A robot's upper door slides 315 mm down and up, hung at its right edge from a rail carriage by this arm; distances count from the middle of the carriage's four M3 screws, which lie on a 20 mm square. The arm's inner face seats there, on four bosses 6.5 mm across that hold it 11.5 mm off the carriage, and it runs forward through a tall slit, 98.8 mm ahead, that is open from 1.5 mm inboard to 3 mm outboard of that face; at its upper end, which the arm reaches with the door up, it opens only 1 mm inboard. The door's three screw bosses end 109.5 mm ahead and 8 mm outboard, at heights of 0, -103 and -206.5 mm, with 13 mm of room outboard. A guest's push puts 75 N rearward on this edge, 122.5 mm below the carriage; 3,000 a year.

The slit decides the form: whatever passes it has 4.5 mm, and 4 mm at the upper end, and the part moves. A flat web of 1.5 mm sheet leaves 1.5 mm on either side, but 1 mm inboard at the upper end. It is laser-cut from DC01, bent once and zinc plated.

The push acts in the plane of the web, where sheet is strong. Its 75 N at 122.5 mm makes 9.2 N m. Four screws on a 20 mm square, 14.1 mm from their middle, take 162 N each from that.

In front of the slit the sheet turns outward into a flange 237.5 mm high that faces the door's bosses. Its front face is 109.5 mm ahead and it reaches 12.5 mm outboard, within the 13 mm. Three 3.4 mm holes meet the bosses.

The web is widest at the carriage's height, where the moment is greatest. Towards the foot it narrows to 22 mm, since less load passes there.

The part in OpenSCAD (millimetres):

```openscad
// Upper right carrier, drawn lying on its inner face: x ahead, y up, z outboard, from the middle of the four carriage screws.

$fn = 96;
eps = 0.01;

DOOR_BOSS_X = 185.5;
CARRIER_T = 1.5;
CARRIER_LEG = 12.5;
CARRIER_HALF = 16;
CARRIER_FOOT = 632;
RAIL_X = 76;
CARRIAGE_Z = 853.5;
CARRIAGE_HOLES = 20;
CLEAR = 3.4;  // M3 clearance hole, ISO 273
SIDES = [1, -1];
CORNER_R = 3;

reach = DOOR_BOSS_X - 2 * CARRIER_T - RAIL_X;
foot = CARRIER_FOOT - CARRIAGE_Z;

low = CARRIER_FOOT + 15;
door_screws = [low, (low + CARRIAGE_Z) / 2, CARRIAGE_Z];

function arc(r, angles) = [for (a = angles) [r * cos(a), 2 * CARRIER_T + r * sin(a)]];

module web() {
    linear_extrude(CARRIER_T)
        difference() {
            offset(r = CORNER_R) offset(delta = -CORNER_R)
                polygon([
                    [-15, CARRIER_HALF],
                    [-15, -40],
                    [reach - 22, foot],
                    [reach, foot],
                    [reach, CARRIER_HALF]
                ]);
            for (a = SIDES, b = SIDES)
                translate([a, b] * CARRIAGE_HOLES / 2)
                    circle(d = CLEAR);
        }
}

// Bent flange with the square-cornered edge of the web; the inside radius is CARRIER_T.
module flange() {
    step = 360 / $fn;
    difference() {
        translate([reach, CARRIER_HALF, 0])
            rotate([90, 0, 0])
                linear_extrude(CARRIER_HALF - foot)
                    polygon(concat(
                        [[-CORNER_R, 0]],
                        arc(2 * CARRIER_T, [-90 : step : 0]),
                        [[2 * CARRIER_T, CARRIER_LEG], [CARRIER_T, CARRIER_LEG]],
                        arc(CARRIER_T, [0 : -step : -90]),
                        [[-CORNER_R, CARRIER_T]]
                    ));
        for (z = door_screws)
            translate([reach + CARRIER_T - eps, z - CARRIAGE_Z, 2 * CARRIER_T + 5])
                rotate([0, 90, 0])
                    cylinder(d = CLEAR, h = CARRIER_T + 2 * eps);
    }
}

union() {
    web();
    flange();
}
```
